The blade of a table saw runs in a cast dust shroud that is open on its right side, and this piece closes that side. Measure from the shroud's lower front corner, rearward and up, in mm. The opening's rim runs from 0 to 399 and up to 220, with the lower front corner cut off from (0,44) to (87,0). Bosses for 4.2 mm tapping screws stand at (5,47), (5,204), (88,5), (292,5), (394,67) and (394,204). Steel brackets stand 1.3 mm outside the rim at front and rear. At full height the blade's arbor is at (170,222.5), and its nut and 60 mm flange must come off to the right with this piece in place. The arbor's end stays 6 mm inside the rim's plane as it moves down 84 mm. Chips and small offcuts strike the inside, and an extractor sucks on it. 15,000 saws a year take one each.

Nothing reaches the rim's plane, since the arbor ends 6 mm inside it, so a flat sheet will do. It is 1 mm DC01 steel, blanked in one stroke with all its holes and painted. Steel of that thickness takes the offcuts, and the piece weighs only about 0.66 kg.

The outline follows the rim at 399 × 220 mm, with the same sloping corner, and so keeps 1.3 mm from the brackets. Its corners are rounded to 4 mm.

For blade changes, a 70 mm circle about the arbor's raised position is cut from the upper edge. It leaves 5 mm round the flange, which comes straight out with its nut. The arbor lies 2.5 mm above the edge, so the cut is an open notch 32.5 mm deep and not a closed hole. Six 4.6 mm holes give the 4.2 mm screws enough play for the casting's tolerance.

The part in FreeCAD (millimetres):

```python
"""Shroud cover. x = 0 is the rim's plane; y counts rearward from the table's middle, z up from the bench.

The shroud's lower front corner, from which the brief measures, is at y = -142, z = 68.
"""

import FreeCAD as App
import Part
from FreeCAD import Vector

TOP = 335
CRADLE_F = -142
CRADLE_B = 257
CRADLE_Z = 68
COVER_Z = 288
COVER_NOTCH = 70
COVER_SCREWS = [(-137, 272), (-137, 115), (-54, 73), (150, 73), (252, 135), (252, 272)]
BLADE_D = 255
BLADE_Y = 28
CUT_DEPTH = 83
ARBOR_Z = TOP + CUT_DEPTH - BLADE_D / 2

CRADLE_OUTLINE = [(CRADLE_F, 112), (-55, CRADLE_Z), (CRADLE_B, CRADLE_Z)]

X = Vector(1, 0, 0)

outline = [(CRADLE_F, COVER_Z), *CRADLE_OUTLINE, (CRADLE_B, COVER_Z)]
points = [Vector(0, y, z) for y, z in outline]
cover = Part.Face(Part.makePolygon(points + points[:1])).extrude(X)
corners = [e for e in cover.Edges if e.BoundBox.XLength > 0.5]
cover = cover.makeFillet(4, corners)

notch = Part.makeCylinder(COVER_NOTCH / 2, 1, Vector(0, BLADE_Y, ARBOR_Z), X)
screws = [Part.makeCylinder(4.6 / 2, 1, Vector(0, y, z), X) for y, z in COVER_SCREWS]

result = cover.cut(notch)  # lets the arbor's nut and flange come off
result = result.cut(screws)

Part.show(result)
```
